The right-hand hood of a driverless truck covers the battery, and needs a front wall. Positions are from the truck's centreline, the ground and the body's front plane.

- The hood's outer sheet is 2 mm thick. Its outside runs through 1,070 / 590, 1,070 / 660, 858 / 1,034, 728 / 1,048, 600 / 1,360 and 503 / 1,360 mm (out / up), with inside bends of 30 mm, and 18 mm at the top. The wall is joined to it.
- A tower plate's outer face stands at 503 mm. Its front edge is upright to 1,066 mm, then leans back 268 mm over a rise of 294. The wall follows it.
- Below, a frame wall's top edge slopes from 590 mm high at 1,060 to 688 at 503.
- Two M6 threads lie at 526 mm out, 780 and 930 mm up, their faces 2 mm behind the front plane.
- The hood is pulled off sideways by hand. Indoors; 60 a year.

This wall closes a hood that people lift, so it should be light, and it must follow one change of slope. I cut it from 2 mm DC01, which fills the space in front of the two threads, and bend it once. Sixty a year do not pay for a pressing tool.

The bend is 42° (268 back over 294 up), with a 20 mm inside radius. One piece avoids a weld across the visible front. The outer edge slants across the bend with the hood's sheet. An edge square to the bend, with the taper starting only on the flat, would leave up to 8 mm open there: four times the sheet's thickness, which no weld fills. The blank is cut square, to the outline of the wall's outer face, so behind that face the gap only widens.

The outer edge keeps 0.1 mm to the hood's sheet all the way up, and the top edge 1 mm. At the top the corner curves with the sheet's 18 mm bend, as a straight cut would leave up to 4 mm open, twice the sheet's thickness. The inner edge stays 2 mm off the tower plate, and the foot 1 to 2 mm above the frame, so the hood comes away freely. Two 6.6 mm holes take its screws.

CAD program (build123d, mm):

```python
"""Right hood front. X points ahead, and the body's front plane lies at x = -10; Y points left from the centreline, so this piece has negative y; Z is up from the ground."""

import math
from build123d import *

RIGHT, LEFT = SIDES = (-1, 1)
AHEAD = (1, 0, 0)
CLEAR = {3: 3.4, 4: 4.5, 5: 5.5, 6: 6.6, 8: 9, 10: 11, 12: 13.5, 16: 17.5, 20: 22, 24: 26}
SHEET = 2
SKIN = 10
PLATE = 25
BODY_TOP = 590
WING_TOP = 692
BODY_FRONT = -10
BODY_HALF = 1070
TOWER_IN = 478
TOWER_TOP = 1360
TOWER_OUT = TOWER_IN + PLATE
HOOD = [(BODY_HALF, BODY_TOP), (BODY_HALF, 660, 30), (858, 1034, 30), (728, 1048, 30), (600, TOWER_TOP, 18), (TOWER_OUT, TOWER_TOP)]
BROW_FOOT, BROW_X, BROW_BEND = 1066, -278, 20
HOOD_SCREWS = [(526, 780), (526, 930)]


def at_x(x):
    """Sketch plane with (y, z), facing ahead."""
    return Plane((x, 0, 0), (0, 1, 0), AHEAD)


def at_y(y):
    """Sketch plane with (x, z), facing right."""
    return Plane((0, y, 0), AHEAD, (0, -1, 0))


def outline(*corners, on=Plane.XY):
    """A face through corners (u, v), or (u, v, radius) where they are rounded."""
    points, runs = [Vector(c[0], c[1]) for c in corners], []
    for k, (corner, here) in enumerate(zip(corners, points)):
        if len(corner) < 3 or not corner[2]:
            runs.append([here])
            continue
        back, onward = (points[k - 1] - here).normalized(), (points[(k + 1) % len(points)] - here).normalized()
        half = math.acos(back.dot(onward)) / 2
        reach, rise = corner[2] / math.tan(half), corner[2] / math.sin(half) - corner[2]
        runs.append([here + back * reach, here + (back + onward).normalized() * rise, here + onward * reach])
    edges = []
    for run, following in zip(runs, runs[1:] + runs[:1]):
        if len(run) == 3:
            edges.append(Edge.make_three_point_arc(*run))
        if (following[0] - run[-1]).length > 1e-6:
            edges.append(Edge.make_line(run[-1], following[0]))
    face = Face(Wire(edges))
    return on * (face if face.normal_at().Z > 0 else -face)


def faces_of(path, t):
    """Both faces of a sheet that lies to the left of a path whose corners give the inner bend radius."""
    points = [Vector(c[0], c[1]) for c in path]
    ways = [(b - a).normalized() for a, b in zip(points, points[1:])]
    near, far = [], []
    for corner, here, before, after in zip(path, points, ways[:1] + ways, ways + ways[-1:]):
        shift = Vector(-before.Y - after.Y, before.X + after.X) * (t / (1 + before.dot(after)))
        radii = (corner[2] + t, corner[2])[:: 1 if before.cross(after).Z > 0 else -1] if len(corner) > 2 else (0, 0)
        near.append((here.X, here.Y, radii[0]))
        far.append((here.X + shift.X, here.Y + shift.Y, radii[1]))
    return near, far


def strip(path, t, on=Plane.XY):
    """The section of a bent sheet."""
    near, far = faces_of(path, t)
    return outline(*near, *reversed(far), on=on)


def boss(places, d, z0, z1, on=Plane.XY, mode=Mode.ADD):
    """Round features from z0 to z1 along the plane's normal."""
    with Locations(*[on.location * Pos(u, v, (z0 + z1) / 2) for u, v in places]):
        Cylinder(d / 2, abs(z1 - z0), mode=mode)


def drill(places, d, on=Plane.XY, depth=None, sink=None):
    """Holes through the piece, or to a depth below the plane; sink is a 90 degree countersink's diameter."""
    boss(places, d, *((-depth, 0) if depth else (-3000, 3000)), on, Mode.SUBTRACT)
    if sink:
        with Locations(*[on.location * Pos(u, v, -(sink - d) / 4) for u, v in places]):
            Cone(d / 2, sink / 2, (sink - d) / 2, mode=Mode.SUBTRACT)


def handed(side):
    """Left pieces are drawn; a right one is their mirror image."""
    if side == RIGHT:
        mirror(about=Plane.XZ, mode=Mode.REPLACE)


side = RIGHT

with BuildPart() as front:
    inside, edge = faces_of(HOOD, SHEET + 0.1)[1], TOWER_OUT + SHEET
    slope = Vector(BROW_X - BODY_FRONT, 0, TOWER_TOP - BROW_FOOT)
    end = Vector(BODY_FRONT, 0, BROW_FOOT) + slope * (1 - 4 / slope.length)
    sill = BODY_TOP + (WING_TOP - BODY_TOP) * (BODY_HALF - SKIN - edge) / (BODY_HALF - SKIN - TOWER_IN)
    extrude(strip([(BODY_FRONT, BODY_TOP), (BODY_FRONT, BROW_FOOT, BROW_BEND), (end.X, end.Z)], SHEET, at_y(0)), -BODY_HALF)
    # Trimmed from ahead to the inside of the hood's sheet, across the bend too; the blank is cut to the outline of the outer face
    extrude(outline((inside[0][0], BODY_TOP + 1), *inside[1:5], (edge, inside[5][1]), (edge, sill + 2), on=at_x(0)), -300, mode=Mode.INTERSECT)
    drill(HOOD_SCREWS, CLEAR[6], at_x(BODY_FRONT), SHEET)
    handed(side)

result = front.part
```
